Two outlets steer our pool robot: each turns by hand on a sloping seat and aims a jet of 15 m³/h, with 8 N of push. 40,000 a year, in sun and chlorine.

Datum: centre of the seat's outer face, z outward, raised 45 degrees; y up the slope. The jet should leave flatter than that.

- Seat: 2.2 mm thick, hole 78.6 mm. A notch out to 83.2 mm spans 128 degrees on the low side, for stops at -75 and +45 degrees. The recess round it is 89.2 mm across.
- Behind: a retaining ring, 90 mm across, on three 2.9 mm screws at 35 mm radius, 60, 180 and 300 degrees from the top. It needs 0.3 mm play.
- Flap: 55 mm disc on a 2 mm pin, 23 mm above the mouth's centre and 2.4 mm behind its rim. Its hinge is 20 mm wide and stops on a floor 5.2 mm behind the rim.
- Index dots: six on a 52 mm radius, every 15 degrees from straight below centre round to the -75 degree stop.

The piece is a short cone on a plain journal, moulded in ASA for the sun.

The journal is 78 mm across, 0.3 mm clear of the seat all round. It is 2.5 mm long, so the retaining ring screws up tight against it and still leaves the seat 0.3 mm of play. Three bosses inside take the screws. A tooth 8 degrees wide runs in the seat's notch and gives the two stops. An 88 mm flange covers the hole.

The cone narrows to a mouth 59 mm outside and 53 mm inside, where the water reaches 1.9 m/s. I tilt the mouth 18 degrees down the slope, so it faces 27 degrees above level instead of 45, and more of the push drives the robot along.

A notch at the top, 20.5 mm wide and 5.2 mm deep, takes the flap's hinge, with 2 mm holes for the pin. Dimples on both sides give wet fingers a hold, and a pip on the low side points at the dots.

The model, in build123d:

```python
"""Nozzle."""

import math
from build123d import *

LEAD_IN = 0.5
PIN_D = 2
FOOT_R, FOOT_T, CONE_R, NOZZLE_WALL = 44, 1.8, 41.5, 2.4
MOUTH_R, MOUTH_AT, MOUTH_TILT = 29.5, (-4, 22), 18
GRIPS = [(72, 40, 0.9), (128, 14, 0.6)]  # finger dimples on each side of the cone: degrees from the hinge, radius, depth
POINTER = (2.5, 0.5)  # radius and height of the pip over the index dots
JOURNAL_R, SEAT_T, JOURNAL_PLAY = 39, 2.2, 0.3
RETAINER_SCREW_R = 35
STOP_HALF = 4  # degrees
FLAP_PIN = (23, -2.4)
KNUCKLE_W = 20
SMALL = (2.9, 2.3, 3.2, 6.4)
UP = (Align.CENTER, Align.CENTER, Align.MIN)
DOWN = (Align.CENTER, Align.CENTER, Align.MAX)
BOTH = (1, -1)
RETAINER_Z = -SEAT_T - JOURNAL_PLAY


def sin(angle):
    return math.sin(math.radians(angle))


def cos(angle):
    return math.cos(math.radians(angle))


def tan(angle):
    return math.tan(math.radians(angle))


MOUTH = Plane((0, *MOUTH_AT), (1, 0, 0), (0, -sin(MOUTH_TILT), cos(MOUTH_TILT)))


def hanging(d, height):
    """A drafted post that hangs down to z = 0, d across at its foot."""
    return Solid.make_cone(d / 2, d / 2 + height * tan(0.7), height)


def pilot(screw, depth):
    """The drafted hole that a thread-forming screw goes into, up from z = 0."""
    lean = depth / 2 * tan(0.7)
    return Solid.make_cone(screw[1] / 2 + lean, screw[1] / 2 - lean, depth)


def sector(radius, start, arc):
    """A slice of a disc, as a sketch."""
    with BuildSketch() as piece:
        with BuildLine():
            rim = CenterArc((0, 0), radius, start, arc)
            Polyline(rim @ 1, (0, 0), rim @ 0)
        make_face()
    return piece.sketch


def nozzle_cone(inset, beyond=0):
    with BuildPart() as cone:
        with BuildSketch(Plane.XY.offset(FOOT_T)):
            Circle(CONE_R - 1.3 * inset)
        with BuildSketch(MOUTH.offset(beyond)):
            Circle(MOUTH_R - 1.2 * inset)
        loft(ruled=True)
    return cone.part


def on_cone(turn):
    """The plane that touches the cone half way up, so many degrees round from the hinge."""
    foot = Vector(CONE_R * sin(turn), CONE_R * cos(turn), FOOT_T)
    mouth = MOUTH.from_local_coords((MOUTH_R * sin(turn), MOUTH_R * cos(turn), 0))
    return Plane((foot + mouth) / 2, z_dir=(mouth - foot).cross(Vector(cos(turn), -sin(turn), 0)))


def retainer_screws(z):
    return [Rot(0, 0, t) * Pos(0, RETAINER_SCREW_R, z) for t in (60, 180, 300)]


FLAP_AXIS = Plane(MOUTH.from_local_coords((0, *FLAP_PIN)), z_dir=(1, 0, 0))
NOTCH_DEPTH = 5.2


def hinge_notch():
    with BuildPart() as notch:
        with BuildSketch(MOUTH.offset(-NOTCH_DEPTH)):
            with Locations((0, MOUTH_R)):
                Rectangle(KNUCKLE_W + 0.5, 24)
        with BuildSketch(Pos(0, 0, 12) * MOUTH.offset(-NOTCH_DEPTH)):
            with Locations((0, MOUTH_R)):
                Rectangle(KNUCKLE_W + 0.9, 24)
        loft(ruled=True)
    return notch.part


with BuildPart() as nozzle:
    Cylinder(FOOT_R, FOOT_T, align=UP)
    add(nozzle_cone(0))
    for turn, radius, depth in GRIPS:
        with Locations([on_cone(i * turn).offset(radius - depth) for i in BOTH]):
            Sphere(radius, rotation=(90, 0, 0), mode=Mode.SUBTRACT)
    with Locations(on_cone(180).offset(POINTER[1] - POINTER[0])):
        Sphere(POINTER[0], rotation=(90, 0, 0))
    with BuildSketch():  # journal and stop
        Circle(JOURNAL_R)
        add(sector(JOURNAL_R + 2.2, 270 - STOP_HALF, 2 * STOP_HALF))
    extrude(amount=RETAINER_Z)
    chamfer(nozzle.faces().sort_by(Axis.Z)[0].edges(), LEAD_IN)
    with BuildPart(mode=Mode.SUBTRACT):
        add(nozzle_cone(NOZZLE_WALL, 0.2))
        with Locations((0, 0, FOOT_T)):
            Cylinder(JOURNAL_R, 10, align=DOWN)
        with Locations((0, 0, RETAINER_Z - 1)):
            Cone(JOURNAL_R - NOZZLE_WALL, JOURNAL_R - NOZZLE_WALL - 0.5, 40, align=UP, mode=Mode.INTERSECT)
        with Locations(retainer_screws(RETAINER_Z - 2)):
            add(hanging(SMALL[3], 30), mode=Mode.SUBTRACT)
    with Locations(retainer_screws(RETAINER_Z)):
        add(pilot(SMALL, 8), mode=Mode.SUBTRACT)
    add(hinge_notch(), mode=Mode.SUBTRACT)
    with Locations(FLAP_AXIS):
        Cylinder(PIN_D / 2, 2 * FOOT_R, mode=Mode.SUBTRACT)

result = nozzle.part
```
